Please hold three cables still just before they coil down into a tilting shaft, so that the coil's movement never reaches their plug.

Work from the tilt axis and from the face your part stands on. Along one radial line, two M1.6 threads lie 17.3 mm out and 4.3 mm to either side. The cables are 1.2 mm thick and cross that line at right angles, at radii of 6.3, 7.65 and 9 mm. They lie on a fixed cap whose top is 5.1 mm high. The cap's side stands at a 15.6 mm radius up to 2.9 mm, then slopes inward to 11.3 mm at the top. It has a 10.4 mm hole in the middle, which must stay open.

Overhead is a dome, 7.8 mm up within a 7 mm radius; from there it falls in a 53 mm arc to 3.6 mm at 22 mm. A wall starts at 20.1 mm. The cables are only tugged lightly. It is dry in there. 100 a year.

The threads lie outside the cap and the cables on top of it, so the clamp is a cranked finger. It follows the cap's slope under the dome. Milled from 6061-T6, its profile is cut to shape, with no bend to spring back.

The pressing face is 6.2 mm high. That leaves 1.1 mm over the cap for cables of 1.2 mm, a squeeze of 0.1 mm: enough to hold them without marking the insulation. It runs from a 5.6 mm radius, clear of the hole, to about 10 mm, so all three cables lie under it. Its tip and the two side edges that cross the cables are rounded to 0.3 mm: left sharp, the side edges would mark the insulation where the cables bend at them. Their rounds run on under the finger to the foot.

The finger is 5 mm wide and 0.8 mm thick at the tip, where the dome is close. It thickens to 2.9 mm at the heel, which stands 0.2 mm off the cap. The foot is 12 mm wide and 1.2 mm thick, with two 1.8 mm holes.

CAD program (build123d, mm):

```python
"""Lead clamp. A finger that presses the head's leads on the guard, just before their coil. Origin on the tilt axis, level with its foot"""

from build123d import *

CLEARANCE = {1.6: 1.8, 2: 2.4, 2.5: 2.9, 3: 3.4}
CABLE_NUT_S = 66.8
TILT_NUT_T = 2.5
TILT_NUT_R = 10.5
TILT_SCALE = (29, 0.7)
READER_S = 64.3
COIL_LEAD = 1.2
GUARD_GAP = 0.4
GUARD_T = 0.7
GUARD_HOLE_R = 5.2
GUARD_FOOT = 1
CLEAT_W = 5
CLEAT_FOOT = (2.9, 12, 1.2)
CLEAT_SQUEEZE = 0.1
CLEAT_ROUND = 0.3  # of the pressing face's edges, so that they don't mark the leads
CLEAT_SCREWS = ((17.3, 4.3), (17.3, -4.3))
GUARD_R = TILT_SCALE[0] / 2 + GUARD_GAP + GUARD_T
GUARD_TOP = CABLE_NUT_S + TILT_NUT_T + GUARD_GAP + GUARD_T
UP = (Align.CENTER, Align.CENTER, Align.MIN)
DOWN = (Align.CENTER, Align.CENTER, Align.MAX)


def level(z, facing=1):
    """The plane at height z, with its normal up or down, and x."""
    return lambda points: [Plane((x, y, z), x_dir=(1, 0, 0), z_dir=(0, 0, facing)) for x, y in points]


def section(points, datum=0):
    """A side profile in the XZ plane, to extrude. A point is (radius, height), with a chamfer or, if negative, a round."""
    with BuildSketch(Plane.XZ) as half:
        Polygon(*[(r, z - datum) for r, z, *_ in points], align=None)
        for r, z, *edge in points:
            if edge:
                corner = half.vertices().sort_by_distance((r, z - datum, 0))[0]
                chamfer(corner, edge[0]) if edge[0] > 0 else fillet(corner, -edge[0])
    return half.sketch


def bore(d, depth):
    Cylinder(d / 2, depth, align=DOWN, mode=Mode.SUBTRACT)


seat, press, (length, width, height) = READER_S + GUARD_FOOT, GUARD_TOP + COIL_LEAD - CLEAT_SQUEEZE, CLEAT_FOOT
heel, knee = GUARD_R + 0.2, CABLE_NUT_S + GUARD_GAP + 1.3
with BuildPart() as clamp:
    extrude(section([(GUARD_HOLE_R + 0.4, press), (TILT_NUT_R - 0.3, press, -1.5), (TILT_NUT_R + 1.2, GUARD_TOP + 0.1, -3), (heel, knee, -1.5),
                     (heel, seat), (heel + length, seat), (heel + length, knee + 1.2), (GUARD_R - 1.5, press - 0.2), (TILT_NUT_R - 0.3, press + 0.8),
                     (GUARD_HOLE_R + 0.4, press + 0.8, -0.3)], seat), CLEAT_W / 2, both=True)
    # The pressing face's tip and sides; the sides' rounds follow the smooth underside down to the foot
    pressing_face = clamp.faces().filter_by(Axis.Z).sort_by(Axis.Z)[1]
    fillet(pressing_face.edges().sort_by(Axis.X)[:-1], CLEAT_ROUND)
    with Locations((heel + length / 2, 0)):
        Box(length, width, height, align=UP)
    with Locations(*level(height)(CLEAT_SCREWS)):
        bore(CLEARANCE[1.6], height)

result = clamp.part
```
